This part holds one ANSI/SLAS 1 microplate (127.76 x 85.48 mm, ±0.25 near the corners, flanges 2.41 to 7.62 mm high, up to 300 g) on an orbital shaker that accelerates it at 9.4 m/s², and it must let the plate be pressed in from above and pulled out with 20 N at most, leaving 80 mm of each long side open. It rests on four magnets, 20 mm across, centred on a 68 x 54 mm rectangle with their tops in one plane; an M4 pan head screw, its head 8 mm across and 3.1 mm high, enters each from above, and 1.4 mm of thread run-out under the head must be taken up by this part and the magnet's 0.8 mm deep countersink. Allow for a 10 N side push, a 35 N lift at one end, 70 °C, ethanol wiping, a 145 x 117 mm bay and 1,500 a year.

The plate needs guides, springs and a seat, and one folded sheet can be all three. I use half-hard 304, because the springs would take a set in soft sheet. At 0.6 mm it just takes up the rest of the screws' run-out. At this volume it is laser-cut, folded with 0.9 mm inside radii and electropolished.

The floor lies 3.5 mm below two end ledges, so the plate stands 0.4 mm above the screw heads. End walls and four side tabs lean in to 128.5 x 86.3 mm, which passes the largest plate, then flare out to catch it.

A whole wall is too stiff near its foot to grip a 2.41 mm flange. Each wall end is therefore slit into a leaf 6 mm high that bends about an upright line. Its lower corner is folded in 23° as a toe, which presses 1 mm above the plate's base and gives 0.8 mm on a nominal plate. The tabs sit near the corners and leave 102 mm of each side open.

The model, in FreeCAD:

```python
"""Tray."""

import FreeCAD as App
import Part
from FreeCAD import Vector
from math import atan, cos, pi, radians, sin, tan

SHEET, BEND_R = 0.6, 0.9  # half-hard sheet bends on 1.5 thicknesses
NEST_L, NEST_W = 128.4, 86.2  # SBS nest for an ANSI/SLAS 1 microplate, between the walls' waists and the tabs' knees
FOOT_L, FOOT_W = 130, 88  # wider at the ledges, so that the bends lie outside the plate's base
FLOOR_L, FLOOR_W = 92, 88
LEDGE_W = 85.6  # steps in to clear the bends of the tabs
STEP, RAMP_ANGLE = 3.5, 40  # the ledges carry the plate above the screw heads
WALL_H = 10
LIP_L, LIP_FLARE, LIP_CORNER = 8, 52, 3
TAB_X, TAB_W, TAB_H = 57.5, 13, 7
TIP_L, TIP_FLARE, TIP_CORNER = 12, 24, 2
SCREW_PITCH = (68, 54)
SCREW_HOLE = 4.5
LEAF_ROOT, LEAF_TOP = 19, 7  # from the wall's middle, and up its face
SLIT, RELIEF_R = 0.6, 0.7
FOLD_FROM, FOLD_TO = 25, 6.8  # the slanted fold, along the leaf's lower edge and up its end
TOE_ANGLE, TOE_CORNER = 23, 4  # unloaded, the toes stand 0.8 a side inside the plate's length
LEDGE_Z = SHEET + STEP
RAMP_FOOT = (FLOOR_L / 2, SHEET)
RAMP_TOP = (FLOOR_L / 2 + STEP / tan(radians(RAMP_ANGLE)), LEDGE_Z)
WALL_FOOT = (FOOT_L / 2, LEDGE_Z)
WAIST = (NEST_L / 2, LEDGE_Z + WALL_H)
LIP_END = (WAIST[0] + LIP_L * sin(radians(LIP_FLARE)), WAIST[1] + LIP_L * cos(radians(LIP_FLARE)))
END_PROFILE = [(0, SHEET), RAMP_FOOT, RAMP_TOP, WALL_FOOT, WAIST, LIP_END]
TAB_FOOT = (FOOT_W / 2, LEDGE_Z)
KNEE = (NEST_W / 2, LEDGE_Z + TAB_H)
TIP_END = (KNEE[0] + TIP_L * sin(radians(TIP_FLARE)), KNEE[1] + TIP_L * cos(radians(TIP_FLARE)))
TAB_PROFILE = [(0, LEDGE_Z), TAB_FOOT, KNEE, TIP_END]
LEAN = atan((WALL_FOOT[0] - WAIST[0]) / WALL_H)
WALL_FACE = App.Placement(
    Vector(WALL_FOOT[0], 0, LEDGE_Z),
    App.Rotation(Vector(0, 1, 0), Vector(-sin(LEAN), 0, cos(LEAN)), Vector(cos(LEAN), 0, sin(LEAN)), "ZXY"),
)
LEAF_LOW = BEND_R * tan(pi / 4 + LEAN / 2)  # where the bend at its foot ends
TOE = [Vector(FOLD_FROM, LEAF_LOW, 0), Vector(LEDGE_W / 2, LEAF_LOW, 0), Vector(LEDGE_W / 2, FOLD_TO, 0)]
LEDGE_END = TAB_X + TAB_W / 2


def rounded_face(points, radii):
    """A polygon with each corner rounded to its radius; 0 keeps it sharp."""
    corners = []
    for i, (corner, radius) in enumerate(zip(points, radii)):
        back = (points[i - 1] - corner).normalize()
        ahead = (points[(i + 1) % len(points)] - corner).normalize()
        half = back.getAngle(ahead) / 2
        reach = radius / tan(half)
        middle = corner + (back + ahead).normalize() * (radius / sin(half) - radius)
        corners.append((corner + back * reach, middle, corner + ahead * reach))
    edges = []
    for i, (start, middle, end) in enumerate(corners):
        edges.append(Part.makeLine(corners[i - 1][2], start))
        if radii[i] > 0:
            edges.append(Part.Arc(start, middle, end).toShape())
    return Part.Face(Part.Wire(edges))


def folded_section(profile):
    """The sheet's section under a profile, with one inside radius at every bend."""
    upper = [Vector(x, y, 0) for x, y in profile]
    sides = [(b - a).normalize() for a, b in zip(upper, upper[1:])]
    normals = [Vector(side.y, -side.x, 0) for side in sides]
    lower = [upper[0] + normals[0] * SHEET]
    upper_radii, lower_radii = [0], [0]
    for corner, before, after in zip(upper[1:], normals, normals[1:]):
        lower.append(corner + (before + after) * (SHEET / (1 + before.dot(after))))
        bends_up = before.cross(after).z > 0
        upper_radii.append(BEND_R if bends_up else BEND_R + SHEET)
        lower_radii.append(BEND_R + SHEET if bends_up else BEND_R)
    lower.append(upper[-1] + normals[-1] * SHEET)
    upper_radii.append(0)
    lower_radii.append(0)
    return rounded_face(upper + lower[::-1], upper_radii + lower_radii[::-1])


def folded_toe():
    """A leaf's lower corner, bent inward: the plate slides down its slope."""
    start, corner, end = TOE
    thickness = Vector(0, 0, SHEET)
    pivot, fold = start - Vector(0, 0, BEND_R), (end - start).normalize()
    flat = rounded_face(TOE, [0, TOE_CORNER, 0]).extrude(thickness)
    root = Part.Face(Part.makePolygon([start, end, end + thickness, start + thickness, start]))
    bend = root.revolve(pivot, fold, TOE_ANGLE)
    return bend.fuse(flat.rotated(pivot, fold, TOE_ANGLE))


end_section, tab_section, toe = folded_section(END_PROFILE), folded_section(TAB_PROFILE), folded_toe()

# A quarter of floor, ramp, ledge, wall and lip
end_section.Placement = App.Placement(Vector(0, 0, 0), App.Rotation(Vector(1, 0, 0), 90))
tray = end_section.extrude(Vector(0, FLOOR_W / 2, 0))
step_in = Part.Face(Part.makePolygon([
    Vector(RAMP_FOOT[0], FLOOR_W / 2, 0),
    Vector(RAMP_TOP[0], LEDGE_W / 2, 0),
    Vector(FLOOR_L, LEDGE_W / 2, 0),
    Vector(FLOOR_L, FLOOR_W / 2, 0),
    Vector(RAMP_FOOT[0], FLOOR_W / 2, 0),
]))
tray = tray.cut(step_in.extrude(Vector(0, 0, TIP_END[1])))
lip_edges = [e for e in tray.Edges if e.CenterOfMass.x > LIP_END[0] and e.CenterOfMass.y > LEDGE_W / 2 - 0.01]
tray = tray.makeFillet(LIP_CORNER, lip_edges)

# The leaf is cut free by a relief in the wall's foot and a slit above it
foot_relief = rounded_face(
    [
        Vector(LEDGE_END, LEAF_ROOT, 0),
        Vector(LEDGE_END + TAB_W, LEAF_ROOT, 0),
        Vector(LEDGE_END + TAB_W, LEDGE_W, 0),
        Vector(LEDGE_END, LEDGE_W, 0),
    ],
    [SLIT / 2, 0, 0, 0],
)
tray = tray.cut(foot_relief.extrude(Vector(0, 0, LEDGE_Z + SHEET / 4)))
wall_relief = rounded_face(
    [
        Vector(LEAF_ROOT, LEAF_LOW - STEP, 0),
        Vector(LEDGE_W, LEAF_LOW - STEP, 0),
        Vector(LEDGE_W, LEAF_LOW, 0),
        Vector(LEAF_ROOT, LEAF_LOW, 0),
    ],
    [0, 0, 0, RELIEF_R],
)
slit_low = Vector(LEAF_ROOT + SLIT / 2, LEAF_TOP, 0)
slit_high = Vector(LEAF_ROOT + SLIT / 2, LEAF_TOP + SLIT, 0)
slit_sides = Part.makePolygon([
    slit_low,
    Vector(LEDGE_W, LEAF_TOP, 0),
    Vector(LEDGE_W, LEAF_TOP + SLIT, 0),
    slit_high,
])
slit_end = Part.Arc(slit_high, Vector(LEAF_ROOT, LEAF_TOP + SLIT / 2, 0), slit_low).toShape()
slit = Part.Face(Part.Wire(slit_sides.Edges + [slit_end]))
toe_gap = Part.Face(Part.makePolygon(TOE + TOE[:1]))
for face in (wall_relief, slit, toe_gap):
    cutter = face.translated(Vector(0, 0, -SHEET)).extrude(Vector(0, 0, 2 * SHEET))
    tray = tray.cut(cutter.transformed(WALL_FACE.toMatrix()))
tray = tray.fuse(toe.transformed(WALL_FACE.toMatrix())).removeSplitter()

# Side tab with its flared tip
tab_section.Placement = App.Placement(
    Vector(TAB_X - TAB_W / 2, 0, 0),
    App.Rotation(Vector(0, 1, 0), Vector(0, 0, 1), Vector(1, 0, 0), "ZXY"),
)
tray = tray.fuse(tab_section.extrude(Vector(TAB_W, 0, 0))).removeSplitter()
tip_edges = [e for e in tray.Edges if e.CenterOfMass.z > TIP_END[1] - SHEET and e.Length < 2 * SHEET]
tray = tray.makeFillet(TIP_CORNER, tip_edges)

tray = tray.fuse(tray.mirror(Vector(0, 0, 0), Vector(0, 1, 0))).removeSplitter()
tray = tray.fuse(tray.mirror(Vector(0, 0, 0), Vector(1, 0, 0))).removeSplitter()
for x in (-SCREW_PITCH[0] / 2, SCREW_PITCH[0] / 2):
    for y in (-SCREW_PITCH[1] / 2, SCREW_PITCH[1] / 2):
        tray = tray.cut(Part.makeCylinder(SCREW_HOLE / 2, 3 * SHEET, Vector(x, y, -SHEET)))

result = tray
Part.show(result)
```
